Between a stepper motor and a gear train sits one wheel that takes the belt and drives the first gear. Datum: the face of the boss under it, z up.

1. It turns freely on a fixed 2 mm steel pin, between the boss at z 0 and a lid at z 8.
2. Mating gear: 36 teeth, module 0.5, centre distance 13.25 mm, teeth from z 0.4 to 3.0.
3. Belt: 2 mm pitch with round teeth, 3 mm wide, middle at z 5.6. It must not drop onto the gear.
4. The motor's pulley has 12 teeth. Torque is 20 mN·m running and 35 holding; the belt passes on 93 %.
5. The belt stage must multiply torque by at least 2.4 before losses.
6. Walls stand 10.7 mm from the axis on two sides.
7. Speed: 2 turns a second. No oil, damp air, 4 to 40 °C.
8. Make 3,000 a year.

The centre distance leaves 17 teeth for the pinion: 0.5 × (36 + 17) / 2 = 13.25 mm. The belt needs at least 29 teeth for its ratio; I take 30, which gives 2.5. The flange is then 20.3 mm across and clears the walls by 0.55 mm.

Pinion and belt wheel are one acetal moulding, which needs no joint between them and runs dry on the pin. The mould parts at the flange, with the pinion in one half and the belt teeth in the other. The same flange, 0.8 mm thick, keeps the belt off the gear.

At running torque the pinion carries 46.5 / 4.25 = 11 N. Over 2.6 mm of face that is about 28 MPa at the tooth root, and about 49 MPa at holding torque. Acetal bears the first in running and the second at rest.

The belt wheel is hollowed from above by 2.8 mm to keep the walls even. The bore is 2.075 mm. At 7.7 mm long, the wheel has 0.3 mm of float under the lid.

CAD program (CadQuery, mm):

```python
"""Theta pulley. Belt pulley and first pinion of the theta train. The face of the boss under it, z 0 in the brief, lies at z = 111.5 here."""

import math
import cadquery as cq

RUN = 0.15
PITCH = 2
TOOTH_H = 0.75
CORD = 0.254
PULLEY_FLANGE = 0.8
THETA_TEETH = 30
MODULE = 0.5
PINION = 17
THETA_BACKLASH = 0.03          # off each tooth, on machined centres
DECK_Z = 119.5
PIN_D = 2
IDLER_Z = 111.9
IDLER_FACE = 2.6


def polar(radius, angle):
    return radius * math.cos(math.radians(angle)), radius * math.sin(math.radians(angle))


def tip_radius(teeth):
    """Outside radius of a belt pulley."""
    return teeth * PITCH / math.tau - CORD


THETA_FLANGE_Z = IDLER_Z + IDLER_FACE + 0.2


def level(z):
    return cq.Workplane("XY", origin=(0, 0, z))


def gear(z, teeth, backlash):
    """Involute spur gear outline, 20 degrees, with a tooth on +x."""
    pitch = MODULE * teeth / 2
    base, tip, root = pitch * math.cos(math.radians(20)), pitch + MODULE, pitch - 1.25 * MODULE

    def involute(r):
        angle = math.acos(min(base / r, 1))
        return math.tan(angle) - angle

    def half(r):
        return math.degrees((math.pi * MODULE - 2 * backlash) / (4 * pitch) + involute(pitch) - involute(r))

    step = 360 / teeth
    sketch = level(z).moveTo(*polar(root, -half(root)))
    for k in range(teeth):
        a = k * step
        sketch = (
            sketch
            .threePointArc(polar(pitch, a - half(pitch)), polar(tip, a - half(tip)))
            .lineTo(*polar(tip, a + half(tip)))
            .threePointArc(polar(pitch, a + half(pitch)), polar(root, a + half(root)))
        )
        if k < teeth - 1:
            sketch = sketch.lineTo(*polar(root, a + step - half(root)))
    return sketch.close()


def toothed(z, teeth):
    """Rim of a belt pulley with round grooves."""
    r, step = tip_radius(teeth), 360 / teeth
    half = math.degrees(0.62 / r)
    sketch = level(z).moveTo(*polar(r, -half))
    for k in range(teeth):
        a = k * step
        sketch = (
            sketch
            .threePointArc(polar(r - TOOTH_H, a), polar(r, a + half))
            .threePointArc(polar(r, a + step / 2), polar(r, a + step - half))
        )
    return sketch.close()


bottom, flange, top = IDLER_Z - 0.3, THETA_FLANGE_Z, DECK_Z - 0.6
rim = tip_radius(THETA_TEETH)

wheel = (
    gear(bottom, PINION, THETA_BACKLASH).extrude(flange - bottom)
    .union(level(flange).circle(rim + 0.85).extrude(PULLEY_FLANGE))
    .union(toothed(flange + PULLEY_FLANGE, THETA_TEETH).extrude(top - flange - PULLEY_FLANGE))
    .cut(level(top - 2.8).circle(rim - 2.2).circle(2.5).extrude(2.8))
    .union(level(top).circle(2.3).extrude(DECK_Z - 0.2 - top))
)

# A bore with a lead-in chamfer at its mouth
wheel = wheel.cut(level(bottom).circle((PIN_D + RUN / 2) / 2).extrude(DECK_Z - bottom))
wheel = wheel.faces("<Z").edges(cq.selectors.NearestToPointSelector((0, 0, bottom))).chamfer(0.2)

result = wheel
```
